- Adjustable upper stop for a pipette's plunger. Service staff turn it to correct the dose; 1 mm of height is 12.57 µL.
- It sits in the head of a stainless volume screw. From the head's top face: smooth bore 6.2 mm wide and 4 mm deep, then M6 × 0.5 thread to 12 mm deep.
- A 3 mm plunger rod slides through it. The rod's shoulder, a hexagon 3.5 mm across flats, strikes it from below, 10.5 mm under the head's top face.
- Tool: stock 5 mm tubular box spanner, slid over the rod from above.
- Range in use: one turn, or 0.5 mm, each way from the drawn position. Nothing stops the screw there.
- Force: about 10 N at each stroke, 30 N when the button is pulled off.
- The setting must not drift through daily use or autoclaving at 121 °C.
- Yearly need: 10,000.

With a 0.5 mm pitch one turn is 6.3 µL, fine enough to trim by eye. The screw is hollow, because the rod must pass through it: the bore is 3.1 mm, which leaves the hexagonal shoulder a ring to land on.

It is turned from brass, which runs well in the stainless head. The 5 mm hexagon is then milled, 3 mm high, and the finished screw is nickel-plated. At 13 mm overall length the screw stands 2.5 mm out of the head, where the spanner can grip it.

A free-running screw would drift, so a groove 4.5 mm in diameter and 1.3 mm wide holds a 1 mm O-ring in the smooth bore. The ring is squeezed 0.15 mm, or 15%, and its friction holds the setting without glue. The wall under the groove is 0.7 mm, enough for a load of 30 N. About 6.5 mm of thread is engaged. Turned down, the groove reaches the head's thread after 0.6 mm, or 1.2 turns, so service staff must keep to the one turn.

CAD program (OpenSCAD, mm):

```openscad
// Calibration screw. z = 0 is the top of its hexagon, 2.5 mm above the head's top face; z runs down into the head.

$fn = 96;
eps = 0.01;

TRIM_D = 6;
TRIM_L = 13;
TRIM_BORE = 3.1;
TRIM_RING = [4.5, 1];
TRIM_GROOVE = [4.6, 5.9];
// hexagon for a 5 mm tubular box spanner, slid over the rod
TRIM_HEAD = [5, 3];

// Revolves a closed outline of [station, diameter] corners about z.
module spin(outline) {
    rotate_extrude()
        polygon([for (p = outline) [p[1] / 2, p[0]]]);
}

module groove(stations, d) {
    spin([[stations[0], d], [stations[0], 2 * d], [stations[1], 2 * d], [stations[1], d]]);
}

function chamfered(d, length, c = 0.2) =
    [[0, d - 2 * c], [c, d], [length - c, d], [length, d - 2 * c]];

module bushing(d, length, bore, c = 0.2) {
    spin(concat([[0, bore]], chamfered(d, length, c), [[length, bore]]));
}

// Everything outside a hexagon of the given width across flats.
module hex_cutter(across_flats, length) {
    translate([0, 0, -eps])
        linear_extrude(length + eps)
            difference() {
                circle(TRIM_D);
                circle(across_flats / 2 / cos(30), $fn = 6);
            }
}

difference() {
    bushing(TRIM_D, TRIM_L, TRIM_BORE, 0.3);
    groove(TRIM_GROOVE, TRIM_RING[0]);
    hex_cutter(TRIM_HEAD[0], TRIM_HEAD[1]);
}
```
